This is the last gear and output shaft of a servo that stalls at 2.45 N·m, with 123 N sideways from a 20 mm horn; 100,000 a year, greased. Heights are from the wheel's underside: an 11-tooth pinion (module 0.4, 20°, shift +0.4) drives it at 10.4 mm centres and a ratio of 41:11 from 0 to 4, in a room 17.2 across, and on the pinion's axis turn wheels 13.9 across at −3.4 to −2.4 and 13.6 across at 4.5 to 6.7. Bearings of 6 mm bore lie at −6.65 to −3.65 and 7.05 to 10.05, fixed lugs beyond radius 6.1 and above 4.4 must stop it 100° each way, a sensor post with a springy split tip, 1.66 thick and 3 wide, enters from below to −4.05, and horns need a 25-tooth spline, 5.9 over 5.1 mm, ending at 15.65, with an M3 screw.

Wheel, stop, shaft, spline and sensor slot belong in one piece, since every joint would add play. The stop block stands on the wheel's teeth, where a hob would run into it, so I have the piece metal injection moulded in 16MnCr5. Afterwards it is tapped, case hardened for the 299 N at the teeth, ground on the journals and nickel plated.

The 41 teeth are 4 mm wide with R0.2 at their roots. The block is 2.6 wide and reaches up to 6.65, over teeth that never mesh. The hub is 6.8 mm above and 6.6 below the wheel, which clears the two neighbouring wheels by about 0.2. Journals of 5.99 slip into the bearings.

The slot is 1.6 wide, so the 1.66 post springs in without play. The wheel is hollowed 2 mm deep from below. At the spline's root, round the M3 hole, stall twists the shaft with about 107 MPa.

The model, in CadQuery:

```python
"""Output gear. Wheel, stop block, shaft and spline in one. Origin: the wheel's underside, with the stop block on +X."""

import math
import cadquery as cq

BOTTOM_H = 5
MIDDLE_H = 17.9
DRAFT = 0.6
LEAN = math.tan(math.radians(DRAFT))
LEAD_IN = 0.3
STAGES = [(0.3, 10, 45, 1), (0.3, 11, 44, 1.5), (0.3, 11, 44, 2.2), (0.4, 11, 41, 4)]
MODULE, PINION_TEETH, WHEEL_TEETH, FACE = zip(*STAGES)
PRESSURE_ANGLE, SHIFT = 20, 0.4  # pinions are shifted out, wheels in
WHEEL_THINNED = 0.025  # backlash; with the bores' play it lets moulded centres close by 0.07
FLANGE_T = 0.3
FLANGE_SUNK = 0.1
DECK_T = 1.5
BUSH_D = 6
PIN_BORE = 2.02
DECK_BUSH = (BUSH_D, DECK_T - FLANGE_SUNK + FLANGE_T, PIN_BORE)
DECK_SEAT = 1.7
DECK_Z = BOTTOM_H + MIDDLE_H - DECK_SEAT
FLOAT, GAP, END_PLAY = 0.05, 0.2, 0.25  # over each lower thrust face; between pieces that pass; of each axle between deck and cover
PASSING = END_PLAY + GAP
WHEEL_1_Z = DECK_Z + DECK_BUSH[1] + FLOAT
WHEEL_2_Z = WHEEL_1_Z + FACE[0] + PASSING
OUTPUT_Z = WHEEL_2_Z + FACE[1] + PASSING
PINION_3_Z = OUTPUT_Z + FLOAT
WHEEL_3_Z = PINION_3_Z + FACE[3] + PASSING
TRAIN_TOP = WHEEL_3_Z + FACE[2]
COVER_BUSH_Z = TRAIN_TOP + END_PLAY - 2 * FLOAT
BEARING_BORE = 6
BEARING_W = 3
JOURNAL_D = BEARING_BORE - 0.01
LOWER_BEARING_Z, UPPER_BEARING_Z = DECK_Z + DECK_T - BEARING_W, COVER_BUSH_Z + GAP
HUB_D, HUB_TOP = 6.8, UPPER_BEARING_Z - END_PLAY + FLOAT
LOWER_HUB_D, HUB_FOOT = 6.6, LOWER_BEARING_Z + BEARING_W + FLOAT  # it passes the first wheel
JOURNAL_FOOT = LOWER_BEARING_Z + GAP
CORED_D, CORED_DEPTH = 12.4, 2  # the wheel is hollowed from below
ROOT_R = 0.2  # fillet at the roots of the moulded teeth
TIP_Z = 42
SPLINE_TEETH, SPLINE_D, SPLINE_ROOT, SPLINE_L, SPLINE_LAND = 25, 5.9, 5.1, 4.2, 0.14  # 25T servo horn spline
HORN_SCREW = 3
HORN_DRILL_L = 7.2
HORN_SINK = 3.5
SLOT_W, SLOT_L, SLOT_DEPTH = 1.6, 3.6, 2.8  # takes the sensor's post
STOP_W, STOP_TOP = 2.6, HUB_TOP - GAP  # the stop block stands over three teeth that never come into mesh


def half_section(*points):
    """The (radius, z) outline of a round piece."""
    return cq.Workplane("XZ").polyline(points).close()


def polar(radius, angle):
    return radius * math.cos(angle), radius * math.sin(angle)


def tip_d(module, teeth, shift):
    return module * (teeth + 2 + 2 * shift)


def root_d(module, teeth, shift):
    return module * (teeth - 2.5 + 2 * shift)


def toothed(module, teeth, shift, thinned, root_r):
    """An involute outline with a tooth on +X; root_r rounds its roots."""
    alpha = math.radians(PRESSURE_ANGLE)
    base = module * teeth / 2 * math.cos(alpha)
    low, high = root_d(module, teeth, shift) / 2, tip_d(module, teeth, shift) / 2
    start, pitch = max(low + root_r, base), 2 * math.pi / teeth
    middle = (start + high) / 2

    def half(r):
        roll = math.acos(base / max(r, base))
        return (math.pi / 2 + 2 * shift * math.tan(alpha) - thinned / module) / teeth + math.tan(alpha) - alpha - math.tan(roll) + roll

    outline = cq.Workplane("XY").moveTo(*polar(low, -half(low)))
    for k in range(teeth):
        a = k * pitch
        outline = (
            outline.lineTo(*polar(start, a - half(start)))
            .threePointArc(polar(middle, a - half(middle)), polar(high, a - half(high)))
            .threePointArc(polar(high, a), polar(high, a + half(high)))
            .threePointArc(polar(middle, a + half(middle)), polar(start, a + half(start)))
            .lineTo(*polar(low, a + half(low)))
            .threePointArc(polar(low, a + pitch / 2), polar(low, a + pitch - half(low)))
        )
    face = cq.Face.makeFromWires(outline.close().val())
    return face.fillet2D(root_r, [v for v in face.Vertices() if math.hypot(v.X, v.Y) < low + 0.01])


def spline_corners():
    """The 25T spline's outline, with a tooth on +X."""
    pitch, land = 2 * math.pi / SPLINE_TEETH, SPLINE_LAND / SPLINE_D
    steps = [(SPLINE_D, -land), (SPLINE_D, land), (SPLINE_ROOT, pitch / 2 - land / 2), (SPLINE_ROOT, pitch / 2 + land / 2)]
    return [polar(d / 2, k * pitch + a) for k in range(SPLINE_TEETH) for d, a in steps]


tapped = True

shoulder, tip, lower_shoulder, end = HUB_TOP - OUTPUT_Z, TIP_Z - OUTPUT_Z, HUB_FOOT - OUTPUT_Z, JOURNAL_FOOT - OUTPUT_Z
foot, journal, hub, point = tip - SPLINE_L, JOURNAL_D / 2, LOWER_HUB_D / 2, HORN_SCREW / 2 / math.tan(math.radians(59))

wheel = toothed(MODULE[3], WHEEL_TEETH[3], -SHIFT, WHEEL_THINNED, ROOT_R)
gear = cq.Workplane(obj=cq.Solid.extrudeLinear(wheel, cq.Vector(0, 0, FACE[3])))

stop_r = tip_d(MODULE[3], WHEEL_TEETH[3], -SHIFT) / 2
stop_x = math.sqrt(stop_r**2 - (STOP_W / 2) ** 2)
stop = (
    cq.Workplane("XY")
    .moveTo(0, -STOP_W / 2)
    .lineTo(stop_x, -STOP_W / 2)
    .threePointArc((stop_r, 0), (stop_x, STOP_W / 2))
    .lineTo(0, STOP_W / 2)
    .close()
    .extrude(STOP_TOP - OUTPUT_Z)
)
core = half_section((0, 0), (CORED_D / 2, 0), (CORED_D / 2 - LEAD_IN, CORED_DEPTH), (0, CORED_DEPTH)).revolve()
gear = gear.union(stop).cut(core)

# Shaft, with a shoulder for each inner ring, and spline
shaft = half_section(
    (0, end), (journal - GAP, end), (journal, end + LEAD_IN), (journal, lower_shoulder), (hub - FLOAT / 2, lower_shoulder),
    (hub, 0), (hub + LEAD_IN, CORED_DEPTH), (HUB_D / 2, FACE[3]), (HUB_D / 2 - FLOAT / 2, shoulder), (journal, shoulder),
    (journal, foot - LEAD_IN), (SPLINE_D / 2, foot), (0, foot),
).revolve()
sections = [
    cq.Wire.makePolygon([cq.Vector(x * size, y * size, z) for x, y in spline_corners()], close=True)
    for z, size in ((foot, 1), (tip, 1 - SPLINE_L * LEAN / SPLINE_D))
]
spline = cq.Workplane(obj=cq.Solid.makeLoft(sections, True))
gear = gear.union(shaft).union(spline)

# Slot for the sensor's post, with a flared mouth; it runs on to core out the hub
gear = gear.cut(cq.Workplane("XY", origin=(0, 0, end)).slot2D(SLOT_L, SLOT_W).extrude(SLOT_DEPTH))
mouth = gear.faces("<Z").val().innerWires()[0]
gear = gear.newObject(mouth.Edges()).chamfer(LEAD_IN)
gear = gear.cut(
    cq.Workplane("XY", origin=(0, 0, end + SLOT_DEPTH))
    .slot2D(SLOT_L, SLOT_W)
    .extrude(FACE[3] + GAP - end - SLOT_DEPTH, taper=DRAFT)
)

if tapped:  # M3 hole for the horn's screw
    gear = gear.cut(
        half_section(
            (0, tip), (HORN_SINK / 2, tip), (HORN_SCREW / 2, tip - (HORN_SINK - HORN_SCREW) / 2),
            (HORN_SCREW / 2, tip - HORN_DRILL_L), (0, tip - HORN_DRILL_L - point),
        ).revolve()
    )

result = gear
```
